We need 2,000 a year of the pusher that spreads two rollers to close a gripper's jaws, driven by a plastic piston through 7.4 mm and free to turn about its own axis. Taking the piston's underside at rest as zero, the piston has a socket 5.1 mm across and 6 mm deep, chamfered 0.4 mm at its mouth, with a 2 mm thick magnet at its end, a 9 H7 bronze bush lies from 7.9 to 16.6 mm below, and a fixed pin crosses the axis with its top 29.8 mm below. The rollers, 3.8 mm in working radius, start 4.7 mm either side of the axis at 21.8 mm below and end 7.8 mm either side at 20.7 mm below, each pressing with up to 155 N over 5 million cycles.

Since it may turn, the working end has to be a cone. The rollers move 3.1 mm out and 1.1 mm up while the pusher comes down 7.4 mm, so the half angle is atan(3.1 / 8.5) = 20°.

Repeated roller contact calls for a hard surface: 100Cr6, turned, hardened, then ground on rod and cone with one formed wheel, which keeps them in line. The rod is 8.96 mm across, 0.04 mm under the bush, and blends into the cone with a 2 mm radius.

It is 21.4 mm long from the shoulder. At rest the rollers touch about 0.9 mm above the cut-off tip; at full stroke the tip still clears the cross pin by 1 mm.

A knurled spigot of 5.18 mm presses into the piston. At 3.9 mm long it stops short of the magnet, so the shoulder takes the thrust.

The model, in CadQuery:

```python
"""Wedge. z = 0 is its shoulder, which the piston pushes on."""

import math
import cadquery as cq

BODY_L = 52
EDGE = 0.3  # broken edges and lead-ins
PIVOT_X = 10
PIVOT_Z = 12
PLUG_L = 3
TAIL_X = -5.3  # the roller's axis
TAIL_Z = 10
TRACK_D = 7.6  # the roller's waist
PISTON_L = 4.4
PILOT_L = 0.8
MAGNET_D = 5  # the magnet at the end of the piston's socket
MAGNET_T = 2
SOCKET_D = MAGNET_D + 0.1  # takes the magnet, and after it the wedge's spigot
SOCKET_DEPTH = 6
GUIDE_D = 9  # H7
WEDGE_D = GUIDE_D - 0.04  # ground; the rod is 2.7 deep in the guide bush at home, and deeper as it closes the jaws
WEDGE_L = 21.4  # from its shoulder
WEDGE_ANGLE = 20  # a side
WEDGE_BLEND = 2  # between cone and rod
SPIGOT_D = SOCKET_D + 0.08  # knurled and pressed into the piston
SPIGOT_R = 0.5  # at its root
SPIGOT_L = SOCKET_DEPTH - MAGNET_T - 0.1  # the shoulder takes the thrust, which passes the magnet by
PISTON_TOP = BODY_L - PLUG_L
WEDGE_TOP = PISTON_TOP - PISTON_L - PILOT_L


def swung(x, z, angle):
    """A point of the right jaw, turned shut about the pivot by angle."""
    a = math.radians(angle)
    return x * math.cos(a) + z * math.sin(a), z * math.cos(a) - x * math.sin(a)


def apex(angle):
    """Height of the cone's apex when the jaws have shut by angle."""
    x, z = swung(TAIL_X, TAIL_Z, angle)
    a = math.radians(WEDGE_ANGLE)
    return PIVOT_Z + z - ((PIVOT_X + x) * math.cos(a) - TRACK_D / 2) / math.sin(a)


WEDGE_APEX = WEDGE_TOP - apex(0)
WEDGE_TIP_D = 2 * (WEDGE_APEX - WEDGE_L) * math.tan(math.radians(WEDGE_ANGLE))
ROD_L = WEDGE_APEX - WEDGE_D / 2 / math.tan(math.radians(WEDGE_ANGLE))

section = [
    (0, -WEDGE_L),
    (WEDGE_TIP_D / 2, -WEDGE_L),
    (WEDGE_D / 2, -ROD_L),
    (WEDGE_D / 2, -EDGE),
    (WEDGE_D / 2 - EDGE, 0),
    (SPIGOT_D / 2, 0),
    (SPIGOT_D / 2, SPIGOT_L - EDGE),
    (SPIGOT_D / 2 - EDGE, SPIGOT_L),
    (0, SPIGOT_L),
]
root = SPIGOT_D / 2 + EDGE

wedge = (
    cq.Workplane("XZ")
    .polyline(section)
    .close()
    .revolve(360, (0, 0, 0), (0, 1, 0))
    .edges(cq.selectors.NearestToPointSelector((0, 0, -ROD_L)))
    .fillet(WEDGE_BLEND)
    .edges(cq.selectors.BoxSelector((-root, -root, -0.1), (root, root, 0.1), boundingbox=True))
    .fillet(SPIGOT_R)
)

result = wedge
```
